Twenty times a year we need the inboard shell of a sealed motor housing on a paddy robot's track, in water that reaches 30 mm below the motor's axis. From that axis (x along travel, y up, z inboard, mm) it closes on a flat frame plate at z = 0, along a rim x ±106, y −46 to 56, with M4 screws at (±33, 62.5), (±76, 62.5), (±112.5, 24), (±112.5, −20), (±88, −52.5) and (±30, −52.5), and it seals against a flat drive plate at z = 43, round a 42 mm motor and a sensor lead whose hole reaches y = 27.5. Four metal pillars between the plates carry all running loads and end in 10 mm spigots, 13 long, at (±45, 24) and (±45, −30), two M4 screws end flush with the drive plate, or slightly proud, at (±23.3, −23.3), and a 6.5 mm cable and a breather each need an M12 fitting. Above the flange a belt sprocket, 104 mm across its teeth, turns about (0, 127), and 14.5 mm all round it must stay free for stones.

Since the pillars take the loads, this shell only has to keep water out and hold its seals flat. At twenty a year a mould does not pay, so it is printed in PA12 with 2.5 mm walls, then sealed and painted. The wall thins to 1.8 mm where the upper shoulder begins to slope, and to 1.5 mm under the pockets for the screw tips.

Printed faces scatter, so both seals are 3 mm foam in recesses 2 mm deep, a third squeezed. The motor's opening is 50 mm across and sits 3 mm high, which brings the sensor's lead inside the same ring. That land would bow under the foam, so a collar behind it and four ribs tie it to the pillar bosses, and webs carry those to the walls.

The 5 mm flange has twelve bosses for melted-in M4 inserts. Each pillar is bonded into a 10.3 mm bore. The upper shoulder slopes at 45 degrees and carries both M12 holes, well above the water. Two small pockets clear the screw tips.

The model, in build123d:

```python
"""Pod inner half."""

import math
from build123d import *

FRONT = (1, 0, 0)
UP = (0, 0, 1)
DOWN = (0, 0, -1)
BASE = (Align.CENTER, Align.CENTER, Align.MIN)
TOP = (Align.CENTER, Align.CENTER, Align.MAX)
INSERT_L = 8
RECESS_H = 2
FRAME_T = 4
STONE_GAP = 14.5
POD_WALL = 2.5
FLANGE_W = 11
FLANGE_T = 5
FLANGE_LIP = 6
POD_RIM = (106, -46, 56, 32, 12)
INNER_ROWS = [(0, *POD_RIM), (22, 105, -45, 55, 31, 12), (42, 98, -42, 35, 14, 9)]
POD_SCREWS = [(s * x, y) for x, y in ((33, 62.5), (76, 62.5), (112.5, 24), (112.5, -20), (88, -52.5), (30, -52.5)) for s in (-1, 1)]
POD_BOSS = 10
POD_RECESS = (-4, 2)
MOTOR_HOLE, MOTOR_RECESS, LAND_D, LAND_Y, COLLAR_H = 50, (53, 65), 69, 3, 13  # the seal lies high, round the motor and the sensor's holes
PILLAR_D = 12
PILLAR_SPIGOT = 10
PILLAR_PLAY = 0.3
PILLAR_BOSS = 15
PILLAR_SEAT = 13
GLAND_X = 64
GLAND_THREAD = 12
GLAND_SEAT = 3
CHAIN_PITCH = 6.35
CHAIN_LINKS = 56
CHAIN_TEETH = 16
CENTRES = (CHAIN_LINKS - CHAIN_TEETH) / 2 * CHAIN_PITCH
PLATE_Y = 45
PLATE_SCREWS = [(s * 45, y) for y in (24, -30) for s in (-1, 1)]
CASE_SCREW_R = 33
CASE_CORNER = CASE_SCREW_R * math.cos(math.pi / 4)
CASE_SCREWS = [(s * x, y) for x, y in ((CASE_CORNER, -CASE_CORNER), (CASE_SCREW_R, 30), (CASE_SCREW_R, CENTRES - 30), (CASE_CORNER, CENTRES + CASE_CORNER)) for s in (-1, 1)]
SPROCKET_TIP = 52


def pod_outline(half, bottom, top, r_top, r_bottom, grow=0):
    with BuildSketch() as outline:
        with Locations((0, (top + bottom) / 2)):
            Rectangle(2 * (half + grow), top - bottom + 2 * grow)
        fillet(outline.vertices().group_by(Axis.Y)[-1], r_top + grow)
        fillet(outline.vertices().group_by(Axis.Y)[0], r_bottom + grow)
    return outline.sketch


def stone_gap():
    """What frame and flanges leave free under the belt sprocket."""
    with BuildSketch() as gap:
        with Locations((0, CENTRES)):
            Circle(SPROCKET_TIP + STONE_GAP)
    return gap.sketch


def at(x, y, z, way=UP, side=None):
    """A place whose z points that way and whose x points to the side given. UP is +z here, which is inboard."""
    return Location(Plane((x, y, z), x_dir=side or (FRONT if way in (UP, DOWN) else Vector(UP).cross(Vector(way))), z_dir=way))


def pod_body(rows, grow=0, ruled=False):
    """The solid through a pod half's rows, grown or shrunk all round."""
    levels = [row[0] for row in rows[:-1]] + [rows[-1][0] + grow]
    with BuildPart() as body:
        loft([Plane.XY.offset(z) * pod_outline(*row[1:], grow=grow) for z, row in zip(levels, rows)], ruled=ruled)
    return body.part


def pod_flange():
    with BuildPart() as flange:
        extrude(pod_outline(*POD_RIM, grow=FLANGE_W), FLANGE_T)
        fillet(flange.faces().sort_by(Axis.Z)[-1].edges(), 1.5)
        extrude(pod_outline(*POD_RIM, grow=-FLANGE_LIP), FLANGE_T, mode=Mode.SUBTRACT)
        extrude(stone_gap(), FLANGE_T, mode=Mode.SUBTRACT)
    return flange.part


def pod_recess(play=0):
    with BuildSketch() as recess:
        add(pod_outline(*POD_RIM, grow=POD_RECESS[1] - play))
        add(pod_outline(*POD_RIM, grow=POD_RECESS[0] + play), mode=Mode.SUBTRACT)
    return recess.sketch


def motor_recess(play=0):
    with BuildSketch() as recess:
        Circle(MOTOR_RECESS[1] / 2 - play)
        Circle(MOTOR_RECESS[0] / 2 + play, mode=Mode.SUBTRACT)
    return recess.sketch


def gland_seats():
    """The two places on the inner half's sloping shoulder, z out of the pod: one takes the gland, the other the vent."""
    (z0, _, _, y0, _, _), (z1, _, _, y1, _, _) = INNER_ROWS[1:]
    return [at(s * GLAND_X, (y0 + y1) / 2, (z0 + z1) / 2, (0, z1 - z0, y0 - y1), FRONT) for s in (1, -1)]


seat, floor = PLATE_Y - FRAME_T / 2, INNER_ROWS[-1][0]
with BuildPart() as webs:  # carry the pillars' bosses to the walls
    with Locations(*[(x, 0, floor) for x, _ in PLATE_SCREWS[:2]]):
        Box(POD_WALL, 3 * POD_RIM[2], floor - FLANGE_T, align=TOP)
    with Locations((0, (PLATE_SCREWS[0][1] + PLATE_SCREWS[2][1]) / 2, 0)):
        Box(2 * POD_RIM[0], PLATE_SCREWS[0][1] - PLATE_SCREWS[2][1] + PILLAR_D + 1, seat - PILLAR_SEAT, align=BASE, mode=Mode.SUBTRACT)
    add(pod_body(INNER_ROWS, -POD_WALL / 2, ruled=True), mode=Mode.INTERSECT)
with BuildPart() as half:
    add(pod_body(INNER_ROWS, ruled=True))
    add(pod_body(INNER_ROWS, -POD_WALL, ruled=True), mode=Mode.SUBTRACT)
    add(pod_flange())
    add(webs.part)
    with Locations(*POD_SCREWS):
        Cylinder(POD_BOSS / 2, INSERT_L + 4, align=BASE)
        Cylinder(2.5, INSERT_L + 2, align=BASE, mode=Mode.SUBTRACT)
    with BuildSketch(Plane.XY.offset(floor)):  # a deep collar and four ribs keep the motor's gasket squeezed
        with Locations((0, LAND_Y)):
            Circle(MOTOR_HOLE / 2 + POD_WALL)
            for x, y in PLATE_SCREWS:
                Rectangle(math.hypot(x, y - LAND_Y), POD_WALL, math.degrees(math.atan2(y - LAND_Y, x)), align=(Align.MIN, Align.CENTER))
    extrude(amount=seat - floor - COLLAR_H)
    with Locations(*[(x, y, seat) for x, y in PLATE_SCREWS]):
        Cylinder(PILLAR_BOSS / 2, PILLAR_SEAT, align=TOP)
        Cylinder((PILLAR_SPIGOT + PILLAR_PLAY) / 2, PILLAR_SEAT, align=TOP, mode=Mode.SUBTRACT)
    with Locations((0, LAND_Y, seat)):
        Cylinder(LAND_D / 2, 2 * POD_WALL, align=TOP)
        Cylinder(MOTOR_HOLE / 2, COLLAR_H, align=TOP, mode=Mode.SUBTRACT)
    extrude(Pos(0, LAND_Y, seat) * motor_recess(), -RECESS_H, mode=Mode.SUBTRACT)
    with Locations(*[(x, y, seat) for x, y in CASE_SCREWS[:2]]):
        Cylinder(3, RECESS_H, align=TOP, mode=Mode.SUBTRACT)  # room for the tips of the two lowest case screws
    extrude(pod_recess(), RECESS_H, mode=Mode.SUBTRACT)
    with Locations(*gland_seats()):
        Cylinder(GLAND_THREAD - 1.5, GLAND_SEAT, align=TOP)
        Cylinder(GLAND_THREAD / 2 + 0.15, 8, mode=Mode.SUBTRACT)

result = half.part
```
